When a pole-top fuse blows, a toggle joint at the foot of its holder folds and lets the holder drop. This part is the joint's axle.
- It joins a brass fork, 25 mm wide outside with a 13.6 mm gap, to a 13 mm brass tongue between the fork's arms. The rounded ends of both have a 7 mm radius and need at least 3 mm of brass round the hole.
- The joint turns through 60°, perhaps after years of standing still, and must not seize in rain and salt.
- It must stay in place for the life of the holder; nobody takes it apart.
- The holder lifts out between two contact strips 38 mm apart, and the part must pass with it.
- Worst load: the dropped holder ends its swing with a blow estimated at 94 Nm. A stop 20 mm from the axle takes the other half of the couple, so the axle sees about 4.7 kN.
- We need 6,000 a year.

The blow at the end of the drop sets the diameter. The tongue has only 0.3 mm of play to each arm of the fork, so the pin is loaded in double shear. At 6 mm that is 4,700 N / (2 × 28.3 mm²) = 83 MPa. A 5 mm pin would see 120 MPa, about where soft stainless steel begins to yield in shear. Holes of 6.1 mm leave nearly 4 mm of brass round it.

I choose 304 stainless because rust in the joint would hold the fuse up when it should fall. It is also soft enough to form cold. One head is made on the heading machine; the other is peened over once the pin is through the fork, so there is no clip or nut to lose.

The shank is 25 mm long, the width of the fork. Both heads are 9.5 mm across and 2 mm thick, which gives each a 1.7 mm ledge round the hole. The pin is then 29 mm overall and passes between the contact strips. The outer edges of the heads are chamfered 0.5 mm.

The model, in build123d:

```python
"""Toggle pin."""

from build123d import *

EDGE = 1
TOGGLE_D = 6
TOGGLE_HEAD = (9.5, 2)
FORK_W = 25
ON = (Align.CENTER, Align.CENTER, Align.MIN)
d = TOGGLE_D
grip = FORK_W
head = TOGGLE_HEAD

with BuildPart() as pin:
    Cylinder(d / 2, grip)
    with Locations((0, 0, grip / 2), (0, 0, -grip / 2 - head[1])):
        Cylinder(head[0] / 2, head[1], align=ON)
    ends = pin.edges().filter_by(GeomType.CIRCLE).sort_by(Axis.Z)
    chamfer([ends[0], ends[-1]], EDGE / 2)

result = pin.part
```
